A cutter blade slides on a steel bar that would be costly to replace when worn. A cheap, renewable layer goes between them, one on each side of the blade pair. Datum: near end plate's face at x = 0, guide line at y = 0; millimetres.

- Blade back: y = −9 to 9, stroke 17 along x, up to 12 times a second. Its teeth start at y = −9.
- Seven 4.96 mm guide shoulders on y = 0, at x = −63, −213, −363, −513, −663, −813 and −938.
- The far plate stands at x = −985.
- The near plate has a slit, from y = −31 to 12.5 with 3 mm corners, through 2 mm of steel, with a felt seal behind it at x = 2. Beside the blade's face 0.6 is open there, and soil must be kept out.
- Sap, soil, hose water and oil.
- 200 a year.

Soil, water and rubbing call for something hard that doesn't rust. Hard-rolled 301 stainless strip is both as bought, so it only needs laser cutting and deburring. A burr left on an edge would score the blade or hold the strip off its seat.

It is 0.5 mm thick, which fits the 0.6 mm opening beside the blade. The main part is 17.5 mm wide, from y = −8 to 9.5. It carries nearly the whole back of the blade and stays 1 mm clear of the teeth.

At the near end, a tongue runs 2 mm through the slit up to the felt. It is 2.5 mm wider, down to y = −10.5, so it reaches past the blade's edge. There it fills the gap and scrapes the blade's face.

The guide shoulders pass through seven 5.2 mm holes and hold the strip in place, so it needs no fixing of its own. It stops 3 mm short of the far plate.

The model, in build123d:

```python
"""Wear strip. Its tongue, from x = 0 on, runs through the near plate's slit up to the felt and scrapes the blade's face. The brief's guide line, y = 0, is y = 4 here."""

from build123d import *

PIN_LINE = 4  # y of the guide line in this program
GUIDE_X = -141
GUIDE_PITCH = 150
GUIDE_COUNT = 7
LAST_GUIDE_PITCH = 125
GUIDES = [GUIDE_X - min(k * GUIDE_PITCH, (GUIDE_COUNT - 2) * GUIDE_PITCH + LAST_GUIDE_PITCH) for k in range(GUIDE_COUNT)]
GUIDE_HOLE_D = 5.2
NOSE_L = 72
FLANGE_T = 6
FELT_POCKET_DEPTH = 4
BEAM_L = 985
KEEPER_Y = -4
STRIP_W, STRIP_T, STRIP_TAB, STRIP_ROOM = 17.5, 0.5, 2.5, 3  # a renewable wear strip on each side of the blades
BEAM_X = -NOSE_L - FLANGE_T
TONGUE_L = FLANGE_T - FELT_POCKET_DEPTH

with BuildPart() as strip:
    with BuildSketch():
        with Locations((TONGUE_L, KEEPER_Y + STRIP_W)):
            Rectangle(BEAM_L + TONGUE_L - STRIP_ROOM, STRIP_W, align=Align.MAX)
            Rectangle(TONGUE_L, STRIP_W + STRIP_TAB, align=Align.MAX)
        with Locations(*[(x - BEAM_X, PIN_LINE) for x in GUIDES]):
            Circle(GUIDE_HOLE_D / 2, mode=Mode.SUBTRACT)
    extrude(amount=STRIP_T)

result = strip.part
```
